- Stator core for the motor that drives a turbopump's rotor: two poles, three phases, 37,800 rpm, 0.22 N m during run-up. 600 a year.
- Heights are from a shoulder with a 76 mm bore, on which it stands inside a water-cooled aluminium body. The body's bore is 80.1 mm.
- Rotor: a magnet 27 mm across, from −3 to 33 mm, in a titanium sleeve 28.6 mm outside.
- Winding: 33 conductors in each bundle, each of two 0.8 mm enamelled wires, laid in from the bore. The end turns need 10 mm above and below the core.
- Room: from −24 to 48 mm.
- Everything is cast in epoxy afterwards and sees fore-vacuum.

Two poles at 37,800 rpm cycle the iron's field at 37,800 / 60 = 630 Hz. Solid iron would overheat from eddy currents, so the core is a bonded stack of stamped sheets, each 0.2 mm thick, or about 0.21 mm with its epoxy coat. The 30 mm height takes about 30 / 0.21 = 143 of them, and 95% of it is steel.

Twelve slots give each phase two per pole. A slot has about 107 mm² for 33 × 2 × 0.50 = 33 mm² of copper, which leaves room for liners and for laying in wire. Its 2.2 mm mouth lets the 0.8 mm wires through.

Teeth are about 4.7 mm wide along their length, and 8.5 mm of iron stands behind the slots. Both then work about equally hard: the teeth carry 8.4 / (4.7 × 0.95) = 1.9 times the gap's field, the back 16 / (8.5 × 0.95) = 2.0 times.

The 32 mm bore runs 1.7 mm from the sleeve. At 30 mm high the core lies within the magnet's length. The 80 mm outside is bonded into the body, which takes its heat.

CAD program (build123d, mm):

```python
"""Motor core."""

from build123d import *

CORE_R = 40
CORE_BORE_R = 16
CORE_H = 30
SLOTS = 12


def motor_slots(liner=0):
    with BuildSketch(mode=Mode.PRIVATE) as slots:
        with PolarLocations(0, SLOTS):
            Polygon((18 + liner, liner - 2.4), (31 - liner, liner - 5.8), (31 - liner, 5.8 - liner), (18 + liner, 2.4 - liner), align=None)
    return slots.sketch


with BuildPart() as core:
    with BuildSketch():
        Circle(CORE_R)
        Circle(CORE_BORE_R, mode=Mode.SUBTRACT)
        add(motor_slots(), mode=Mode.SUBTRACT)
        with PolarLocations(CORE_BORE_R + 1, SLOTS):
            Rectangle(4, 2.2, mode=Mode.SUBTRACT)
    extrude(amount=CORE_H)

result = core.part
```
